Needed: 200 walls a year that join the equipment frame of a small drone to its tail cone. Dew that gets in must be able to run out past the wall. Datum: centreline and wing reference plane.

- Shell inside: 65 mm wide, 27 mm above, 75 mm below. The belly rises slightly toward the front face.
- Two 2 mm side frames butt on the front face, 28 to 31 mm out, from 15 mm below to 9 mm above.
- The avionics tray enters from the front with a tab 32 × 2 mm, from 10 to 12 mm below.
- A radio receiver, 28 × 17 × 6 mm, is taped to the rear face.
- Cables to the tail pass above the tray.
- A keel strip is bonded to the rear face at the bottom and brings in up to 44 N when the tail touches first.
- An 8 mm screw block is bonded to the rear face at the crown.

Everything here meets a flat face, so a 2 mm plywood plate from the laser is enough. The belly rises through the plate's thickness, and a laser cuts square edges. I therefore take the smaller of the two faces' sections as the outline, and the plate fits without bevelling.

The windows go where nothing is fixed. The upper one, 44 × 24 mm, passes the cables, and the 8 mm strip above it takes the screw block. At its sides 10 mm of plate remains, which backs the side frames' ends. Between the tray's slot and the lower window I leave 29 mm of solid plate, so the 17 mm receiver has a full face for its tape. The lower window, 36 × 22 mm, saves weight.

A 5 mm drain hole sits near the bottom, just above the keel.

CAD program (build123d, mm):

```python
"""Tail bulkhead."""

from math import hypot
from build123d import *

PLY = 2  # frames and trays
PLAY = 0.2  # of a tab in its slot
BULKHEAD_BOND = 0.18
WALL = 1
FUSELAGE = [
    (0, 1.3, 125, 2, -52, -110, 0.3, 0.06),
    (40, 7.9, 113, 2, -52, -111, 0.16, 0.06),
    (80, 14.5, 86, 2, -52, -104, 0.12, 0.06),
    (120, 21.1, 49, 2, -51, -92, 0.2, 0.08),
    (160, 27.7, 28.5, 1, -46, -81, 0.48, 0.18),
    (200, 35.8, 28, 0, -33, -75, 0.54, 0.4),
    (240, 42, 29, -2, -22, -73, 0.55, 0.53),
    (290, 45.5, 30, -3, -14, -73, 0.55, 0.6),
    (350, 46, 30, -3, -13, -73, 0.55, 0.62),
    (400, 44, 28, -6, -15, -72, 0.52, 0.61),
    (440, 40.5, 24, -12, -18, -68, 0.48, 0.57),
    (480, 34, 16, -17, -20, -58, 0.44, 0.48),
    (505, 27.5, 8, -19, -20.5, -48.5, 0.42, 0.42),
    (519, 22.5, 2.5, -19.5, -20.5, -42.5, 0.41, 0.41),
]
TAIL_BULKHEAD_Z = 188
AVIONICS_TRAY_Y = -10
TAB = 16


def fuselage_row(z):
    """The fuselage's sizes at any z, on fair curves through its rows."""
    steps = [b[0] - a[0] for a, b in zip(FUSELAGE, FUSELAGE[1:])]
    rates = [[(v - u) / h for u, v in zip(a, b)] for a, b, h in zip(FUSELAGE, FUSELAGE[1:], steps)]
    slopes = [rates[0], *([2 * p * q / (p + q) if p * q > 0 else 0 for p, q in zip(a, b)] for a, b in zip(rates, rates[1:])), rates[-1]]
    k = sum(z > row[0] for row in FUSELAGE[1:-1])
    h = steps[k]
    t = (z - FUSELAGE[k][0]) / h
    return [(1 + 2 * t) * (1 - t) ** 2 * a + t * (1 - t) ** 2 * h * p + t * t * (3 - 2 * t) * b + t * t * (t - 1) * h * q
            for a, b, p, q in zip(FUSELAGE[k], FUSELAGE[k + 1], slopes[k], slopes[k + 1])]


def half_section(z, out):
    """Five edges from deck to keel, out from the shell's inner face: two conics, the flat side, two conics."""
    _, half, top, high, low, bottom, deck, keel = fuselage_row(z)
    top -= (WALL - out) * (hypot(1, fuselage_row(z + 1)[2] - top) - 1)  # keeps the wall along the fin's swept edge
    quarters = []
    for start, end, full, way in ((high, top - WALL, deck, 1), (low, bottom + WALL, keel, -1)):
        wide, flank = half - WALL, (full ** 6 + 0.35 ** 6) ** (1 / 6)
        side, corner = Vector(wide, start, z), Vector(wide, start + flank * (end - start), z)
        knee, crown = Vector(full * wide, end, z), Vector(0, end, z)
        chine = corner + (knee - corner) * (flank / (flank + full))
        n0, n1, n2 = Vector(1, 0, 0), Vector(abs(knee.Y - corner.Y), way * (wide - knee.X), 0).normalized(), Vector(0, way, 0)
        quarters.append([side + n0 * out, corner + (n0 + n1) * (out / (1 + n0.dot(n1))), chine + n1 * out,
                         knee + (n1 + n2) * (out / (1 + n1.dot(n2))), crown + n2 * out])
    a, b = quarters[0][::-1], quarters[1]
    return [Edge.make_bezier(*a[:3]), Edge.make_bezier(*a[2:]), Edge.make_line(a[-1], b[0]), Edge.make_bezier(*b[:3]), Edge.make_bezier(*b[2:])]


def inside_section(z):
    edges = [edge.moved(Pos(0, 0, -z)) for edge in half_section(z, -BULKHEAD_BOND)]
    with BuildSketch() as section:
        make_face([*edges, *(edge.mirror(Plane.YZ) for edge in edges)])
    return section.sketch


with BuildPart() as bulkhead:
    with BuildSketch():
        add(inside_section(TAIL_BULKHEAD_Z))
        add(inside_section(TAIL_BULKHEAD_Z + PLY), mode=Mode.INTERSECT)  # the keel rises toward its front face
        with Locations((0, fuselage_row(TAIL_BULKHEAD_Z)[5] + 6.5)):
            Circle(2.5, mode=Mode.SUBTRACT)  # drain
        with Locations((0, AVIONICS_TRAY_Y - PLY / 2)):
            Rectangle(2 * TAB + PLAY, PLY + PLAY, mode=Mode.SUBTRACT)
        with Locations((0, 7)):
            RectangleRounded(44, 24, 8, mode=Mode.SUBTRACT)
        with Locations((0, -52)):
            RectangleRounded(36, 22, 9, mode=Mode.SUBTRACT)
    extrude(amount=PLY)

result = bulkhead.part
```
